- 150,000 a year, for the motor of a car's drive unit.
- The part permanently shuts the oil chamber at the end of the motor's return duct. Nobody needs to open it in service.
- It mates only with the motor housing, a die casting in aluminium A380. Places are in mm from the motor axis.
- Recess for the lid: a three-cornered outline drawn tightly round circles of radius 25.5 at (14,-93), 24.5 at (50,-126) and 25.5 at (54,-76).
- Chamber opening: the same three centres, with radii 18, 17 and 18. Between the two lies a flat, machined land.
- Inside: draining oil near 100 °C, in a vented case. Outside: road spray and immersion to IP67, taken as 0.1 bar.
- Starts from -40 °C.

The lid must stay oil-tight for good on a die-cast land, with hardly any pressure on it: 0.01 N/mm² over about 4,500 mm² of opening is 45 N. Sheet is enough, so I press it from 1.5 mm 5052-H32. At 150,000 a year a blanking and forming tool is justified.

I join it by friction stir welding. Die castings hold trapped gas, which makes pores when the metal melts; stir welding does not melt it. It also needs no screws, bosses or gasket.

The outline leaves 0.5 mm all round in the recess and overlaps the land by 7 mm. The lid's own rim is flat for about 10 mm, so the weld runs on flat sheet clear of the bend. Inside the rim the middle rises 7 mm on sloping flanks, which makes the thin sheet stiffer without adding thickness. A shallow 5 mm mark on the rim shows where the weld runs out. The weld must overlap its start, and the tool must draw its pin back over finished weld before it lifts off there. A fixed pin reaches through the 1.5 mm lid into the land, and would leave a hole that deep in the only seal.

The part in build123d (millimetres):

```python
"""Sump lid."""

import math
from functools import cache
from build123d import *

AXIS = (0, 0)
SUMP = [(14, -93, 25), (50, -126, 24), (54, -76, 25)]  # circles
SUMP_LID = 1.5
SUMP_BULGE = 7
WELD_RUN_OUT = (66, -59)


def belt(circles, grow=0):
    """The face inside a belt that runs anticlockwise round circles (x, y, radius); a negative radius bends it in."""
    wheels, spans, edges = [(Vector(x, y), r + grow) for x, y, r in circles], [], []
    for (a, ra), (b, rb) in zip(wheels, wheels[1:] + wheels[:1]):
        out = (b - a).normalized().rotate(Axis.Z, -math.degrees(math.acos((ra - rb) / (b - a).length)))
        spans.append((a + out * ra, b + out * rb))
    for (start, end), following in zip(spans, spans[1:] + spans[:1]):
        edges += [Edge.make_line(start, end), Edge.make_tangent_arc(end, end - start, following[0])]
    return Face(Wire(edges))


def disc(radius, at=AXIS):
    return Face(Wire.make_circle(radius, Plane(origin=(*at, 0))))


def prism(face, foot, tip, draft=0, edge=0, true_at=None):
    """A face drawn from level foot to level tip. It narrows toward the tip by draft, where its edge may be rounded,
    and has the face's size at the tip, or at level true_at."""
    way = Vector(0, 0, math.copysign(1, tip - foot))
    solid = Solid.extrude(face.translate((0, 0, foot)), (0, 0, tip - foot))
    if draft:
        sides = solid.faces().filter_by(Plane.XY, reverse=True)
        solid = solid.draft(sides, Plane((0, 0, tip if true_at is None else true_at), z_dir=way), draft)
    if edge:
        solid = solid.fillet(edge, solid.faces().filter_by(Plane.XY).sort_by(Axis((0, 0, 0), way))[-1].edges())
    return solid


def listed(*items):
    return [one for item in items for one in (item if isinstance(item, list) else [item])]


def pad(faces, foot, tip, draft=0, edge=0, on=Plane.XY):
    """Bosses, ribs or plates that have the faces' size at their tip."""
    return [prism(face, foot, tip, draft, edge).move(on.location) for face in listed(faces)]


def pocket(faces, mouth, floor, draft=0, edge=0, on=Plane.XY):
    """Pockets that have the faces' size at their mouth."""
    return [prism(face, mouth, floor, draft, edge, true_at=mouth).move(on.location) for face in listed(faces)]


def join(*features):
    add(listed(*features))


def cut(*features):
    add(listed(*features), mode=Mode.SUBTRACT)


def mouths(part, above):
    """The inner edges of the faces that lie above a level; on the lid, those round the foot of the bulge."""
    tops = [face for face in part.faces() if face.inner_wires() and face.bounding_box().min.Z > above]
    return [edge for face in tops for wire in face.inner_wires() for edge in wire.edges()]


@cache
def make_sump_lid(trim=0):
    """Pressed from sheet; it shuts the oil chamber at the end of the return duct."""
    slope, margin = 35, 16
    inside = belt(SUMP, -margin - SUMP_LID * math.tan(math.radians(45 - slope / 2)))
    with BuildPart() as lid:
        join(
            pad(belt(SUMP, trim), 0, SUMP_LID),
            pad(belt(SUMP, -margin), SUMP_LID, SUMP_LID + SUMP_BULGE, slope, 2 * SUMP_LID),
        )
        fillet(mouths(lid.part, SUMP_LID - 0.1), SUMP_LID)
        cut(prism(inside, 0, SUMP_BULGE, slope, SUMP_LID))
        fillet(lid.faces().sort_by(Axis.Z)[0].inner_wires()[0].edges(), 2 * SUMP_LID)
        cut(pocket(disc(2.5, WELD_RUN_OUT), SUMP_LID, SUMP_LID - 0.3))
    return lid.part


result = make_sump_lid()
```
